Closes the gearbox of a robot vacuum's side brush and carries its motor. Datum: brush axis and the case's rim plane, heights upward; x runs toward the motor.

- The rim, 1.6 thick, has a radius of 16 about x 0 and x 38.5, and is 24 wide between. Its ears at (19, ±15.5) and (58.5, 0) take 2.9 mm screws from above.
- Motor 32 across, 37 g, upright at x 38.5 with its shaft down. It has a 6.4 mm boss, 1.5 high, and M2.5 holes 4 deep, 11 to either side along y. The screws are 5 long and come from below.
- The brush gear has a 3 mm upper journal, from −6.3 to −2.3, turning at 161 rpm.
- Fixed 2 mm pins: at x 16.5 up to −1.1, gear top at −3.5; at x 28.5 up to 0.6, gear top at −0.7.
- Grease inside. Brush torque up to 0.15 N m.
- Two per robot, 100,000 a year.

The plate is 2 mm thick: a 5 mm screw then goes 3 mm into the motor, whose holes are 4 mm deep. A 6.45 mm hole centres the motor on its boss, so the first gear mesh doesn't depend on the screws.

I mould it in glass-filled nylon, to hold the shaft centres. Three bosses hang from the plate. The one on the brush axis is a bearing with a 3.15 mm bore, and reaches down to 0.2 mm above the gear. The other two are 2.04 mm seats for the pins. They end 0.1 mm above their gears and are closed at the top, so the pins can't climb out.

A lip 1.2 mm deep fits inside the rim with 0.15 mm of play and keeps the grease in. It is interrupted at the motor's screw heads. The three ears match those of the case, and one set of screws goes through both.

CAD program (build123d, mm):

```python
"""Side gear lid. Heights count from the floor under the robot: the case's rim plane lies at z = 32.4."""

import math
from build123d import *

DRAFT, LEAD_IN = 0.6, 0.3
CLEAR_L = 3.2
LAYER = 2.8
PIN_SEAT = 2.04
GEAR_FLOAT, MOTOR_PILOT = 0.1, 6.45  # play of a cluster at each end; seat of a motor's boss
MOTOR_MESH, FIRST_MESH = (0.5, 10, 30), (0.5, 12, 36)
BRUSH_MESHES = ((0.6, 11, 44), FIRST_MESH, MOTOR_MESH)
SIDE_LID_Z = 32.4
SIDE_MOTOR_Z = 34.4
SIDE_CASE_R = 16
SIDE_EARS = ((19, 15.5), (19, -15.5), (58.5, 0))


def tan(degrees):
    return math.tan(math.radians(degrees))


def step(start, length, angle):
    return start[0] + length * math.cos(math.radians(angle)), start[1] + length * math.sin(math.radians(angle))


def train(output, meshes, angles, phase=0):
    """Place and turn of every shaft of a gear train, from the output to the motor, with the teeth in mesh."""
    shafts = [(output, phase)]
    for (module, pinion, wheel), angle in zip(meshes, angles):
        at, turn = shafts[-1]
        shafts.append((step(at, module * (pinion + wheel) / 2, angle), angle + 180 - 180 / pinion + (angle - turn) * wheel / pinion))
    return shafts


SIDE_SHAFTS = [at for at, _ in train((0, 0), BRUSH_MESHES, [0] * 3)]


def rect(x0, x1, y0, y1, corner=0):
    with BuildSketch() as sketch:
        with Locations(((x0 + x1) / 2, (y0 + y1) / 2)):
            Rectangle(abs(x1 - x0), abs(y1 - y0))
        if corner:
            fillet(sketch.vertices(), corner)
    return sketch.sketch


def discs(points, diameter):
    with BuildSketch() as sketch:
        with Locations(*points):
            Circle(diameter / 2)
    return sketch.sketch


def disc(diameter, at=(0, 0)):
    return discs([at], diameter)


def polygon(*points):
    clockwise = sum((b[0] - a[0]) * (b[1] + a[1]) for a, b in zip(points, points[1:] + points[:1])) > 0
    with BuildSketch() as sketch:
        Polygon(*(points[::-1] if clockwise else points), align=None)
    return sketch.sketch


def hull(*circles):
    """The outline round circles (centre, radius), which are listed anticlockwise."""
    ways = [math.degrees(math.atan2(b[1] - a[1], b[0] - a[0]) - math.acos((ra - rb) / math.dist(a, b))) for (a, ra), (b, rb) in zip(circles, circles[1:] + circles[:1])]
    with BuildSketch() as sketch:
        with BuildLine():
            for k, (at, radius) in enumerate(circles):
                CenterArc(at, radius, ways[k - 1], (ways[k] - ways[k - 1]) % 360)
                Line(step(at, radius, ways[k]), step(*circles[(k + 1) % len(circles)], ways[k]))
        make_face()
    return sketch.sketch


def prisms(outlines, z0, z1, draft=DRAFT, plane=Plane.XY):
    """Solids on outlines that lie at z0 of the plane and narrow by the draft on their way to z1."""
    solids = []
    for face in (face for outline in (outlines if isinstance(outlines, list) else [outlines]) for face in outline.faces()):
        solid = Solid.extrude(Pos(0, 0, z0) * face, (0, 0, z1 - z0))
        if draft:
            walls = [wall for wall in solid.faces() if abs(wall.normal_at().Z) < 1e-6]
            solid = solid.draft(walls, Plane((0, 0, z0), z_dir=(0, 0, z1 - z0)), draft)
        solids.append(plane * solid)
    return solids


def pad(outlines, z0, z1, draft=DRAFT, plane=Plane.XY):
    add(prisms(outlines, z0, z1, draft, plane))


def pocket(outlines, z0, z1, draft=DRAFT, plane=Plane.XY):
    add(prisms(outlines, z0, z1, draft, plane), mode=Mode.SUBTRACT)


def turned(*profile, at=(0, 0)):
    """The solid that a profile of (radius, z) gives about an upright axis."""
    return Pos(*at) * Solid.revolve((Plane.XZ * polygon(*profile)).face(), 360, Axis.Z)


def bores(points, diameter, z0, z1, draft=DRAFT, plane=Plane.XY):
    """Cored holes of that diameter at their mouth z0, where they have a lead-in."""
    radius, way = diameter / 2, math.copysign(1, z1 - z0)
    profile = (0, z0), (radius + LEAD_IN, z0), (radius, z0 + way * LEAD_IN), (radius - (abs(z1 - z0) - LEAD_IN) * tan(draft), z1), (0, z1)
    add([plane * turned(*profile, at=at) for at in points], mode=Mode.SUBTRACT)


def motor_screws(at, pitch, angle):
    return [step(at, pitch / 2, angle + turn) for turn in (90, -90)]


SIDE_LAYERS = [SIDE_LID_Z - 0.7 - k * LAYER for k in range(3)]  # upper faces of the three wheels
SIDE_PIN_Z = (23, 21.3)
GEAR_PIN_L = 10
SIDE_MOTOR_SCREWS = motor_screws(SIDE_SHAFTS[3], 22, 0)


def side_case_outline(inset):
    return discs([SIDE_SHAFTS[0], SIDE_SHAFTS[3]], 2 * (SIDE_CASE_R - inset)) + rect(0, SIDE_SHAFTS[3][0], inset - 12, 12 - inset)


ears = [hull((ear, 3.4), ((min(ear[0], 50), ear[1] / 2), 3.5)) for ear in SIDE_EARS]
with BuildPart() as lid:
    pad([side_case_outline(0), *ears], SIDE_LID_Z, SIDE_MOTOR_Z, 0)
    pad((side_case_outline(1.75) - side_case_outline(2.75)) - discs(SIDE_MOTOR_SCREWS, 7), SIDE_LID_Z, SIDE_LID_Z - 1.2, 0)
    pad(disc(6), SIDE_LID_Z, SIDE_LAYERS[2] + 0.2)
    bores([(0, 0)], 3.15, SIDE_LAYERS[2] + 0.2, SIDE_LID_Z)
    for at, layer, foot in zip(SIDE_SHAFTS[2:0:-1], SIDE_LAYERS, SIDE_PIN_Z):
        pad(disc(4.6, at), SIDE_LID_Z, layer + GEAR_FLOAT)
        bores([at], PIN_SEAT, layer + GEAR_FLOAT, foot + GEAR_PIN_L + 0.1, 0)
    pocket([disc(MOTOR_PILOT, SIDE_SHAFTS[3]), discs(SIDE_MOTOR_SCREWS, 2.8), discs(SIDE_EARS, CLEAR_L)], SIDE_LID_Z, SIDE_MOTOR_Z, 0)

result = lid.part
```
